A 10 mm wide belt with HTD 5M teeth (5 mm pitch) doubles the stroke of a telescopic arm. At two places it is squeezed between a 13 mm thick grip on its back and the piece to be designed, which holds its teeth. In one of these places the belt's two ends meet, so each end has only half the length to hold by, against 450 N. Six M4 screws come through the grip, 8.5 mm to either side of the belt's middle and at -28, 0 and 28 mm along it, and reach 5 mm past the tooth side's face. A guide block passes behind, so no more than 6 mm of depth is free. Two arms make 1,200 pieces a year.

The teeth must be held by shape, as friction alone would let a cut end creep. So this is a small rack: 6061-T6 flat bar, sawn to 72 x 25 x 4 mm, with grooves and threads made in one clamping.

Fourteen grooves at 5 mm pitch give each belt end seven teeth, or 450 / 7 = 64 N a tooth. They are 3.2 mm wide and 2.2 mm deep, which leaves 1.8 mm of metal beneath. Each is 11 mm long with round ends, so a plain end mill cuts it, but the belt's teeth must be trimmed at their corners to fit.

The six M4 threads go right through, beside the grooves. With 4 mm of thickness the screws stand out by 1 mm, and the whole stays within the 6 mm that the guide block leaves.

The part in build123d (millimetres):

```python
"""Keeper. The belt runs along z, its middle at x = -126; the face with the grooves is y = 23.7, and z = 0 is halfway along."""

import math
from types import SimpleNamespace as Sizes
from build123d import *

def grid(firsts, seconds):
    return [(a, b) for a in firsts for b in seconds]


def pair(half, middle=0):
    return (middle - half, middle + half)


def row(middle, pitch, count):
    return [middle + pitch * (k - (count - 1) / 2) for k in range(count)]


DRIVE_80 = Sizes(frame=80, pilot=70, circle=90, screw=6, motor_screw=5, shaft=19, shaft_l=35, key=6, long=120, teeth=30, over=46.6, rim=51, hub=35, idler=(55.3, 28), plate=15, name="80")
BELT_PITCH = 5
GROOVE_W, GROOVE_DEPTH = 3.2, 2.2  # for the teeth of an HTD 5M belt
DOUBLER_X = -126
DOUBLER_W = 10
DOUBLER_V = 0.4
RUN_V = DRIVE_80.over / 2 + DOUBLER_V  # the teeth of each run
GRIP_L = 72
GRIP_SCREW = 8.5
GRIP_BOLT = 14
KEEPER_T = 4
KEEPER_TEETH = 14
GRIP_SCREWS = grid(pair(GRIP_SCREW, DOUBLER_X), row(0, 2 * GRIP_BOLT, 3))
ALONG = {"X": Vector(1, 0, 0), "Y": Vector(0, 1, 0), "Z": Vector(0, 0, 1)}
CUT = Mode.SUBTRACT


def spot(axis, place, at):
    a, b = place
    return Vector({"X": (at, a, b), "Y": (a, at, b), "Z": (a, b, at)}[axis])


def across(axis, at):
    return {"X": Plane.YZ.offset(at), "Y": Plane.XZ.offset(-at), "Z": Plane.XY.offset(at)}[axis]


def line_through(corners, closed=True):
    """Straights through the corners; a corner with a third number is rounded to that radius."""
    points, turns = [Vector(*c[:2]) for c in corners], []
    for k, (corner, here) in enumerate(zip(corners, points)):
        if len(corner) < 3 or not corner[2]:
            turns.append([here])
            continue
        back, on = (points[k - 1] - here).normalized(), (points[(k + 1) % len(points)] - here).normalized()
        half, radius = math.acos(back.dot(on)) / 2, corner[2]
        turns.append([here + back * radius / math.tan(half), here + (back + on).normalized() * (radius / math.sin(half) - radius), here + on * radius / math.tan(half)])
    edges = []
    for turn, following in zip(turns, turns[1:] + [turns[0] if closed else None]):
        if len(turn) == 3:
            edges.append(Edge.make_three_point_arc(*turn))
        if following and (turn[-1] - following[0]).length > 1e-6:
            edges.append(Edge.make_line(turn[-1], following[0]))
    return Wire(edges)


def oblong(first, second, radius=0):
    return [(first[0], second[0], radius), (first[1], second[0], radius), (first[1], second[1], radius), (first[0], second[1], radius)]


def prism(axis, corners, span, mode=Mode.ADD):
    """An outline, extruded along the axis over the span."""
    extrude(across(axis, min(span)) * Face(line_through(corners)), amount=abs(span[1] - span[0]), dir=ALONG[axis], mode=mode)


def block(x, y, z, mode=Mode.ADD):
    prism("Z", oblong(x, y), z, mode)


def rounds(axis, places, d, span, mode=Mode.ADD):
    add([Solid.make_cylinder(d / 2, abs(span[1] - span[0]), Plane(spot(axis, p, min(span)), z_dir=ALONG[axis])) for p in places], mode=mode)


def holes(axis, places, d, span):
    rounds(axis, places, d, span, CUT)


def around(place, first, second, radius=0):
    return oblong(pair(first / 2, place[0]), pair(second / 2, place[1]), radius)


thick = (RUN_V - KEEPER_T, RUN_V)
with BuildPart() as keeper:
    block(pair(12.5, DOUBLER_X), thick, pair(GRIP_L / 2))
    for z in row(0, BELT_PITCH, KEEPER_TEETH):
        prism("Y", around((DOUBLER_X, z), DOUBLER_W + 1, GROOVE_W, GROOVE_W / 2), (RUN_V - GROOVE_DEPTH, RUN_V), CUT)
    holes("Y", GRIP_SCREWS, 4, thick)

result = keeper.part
```
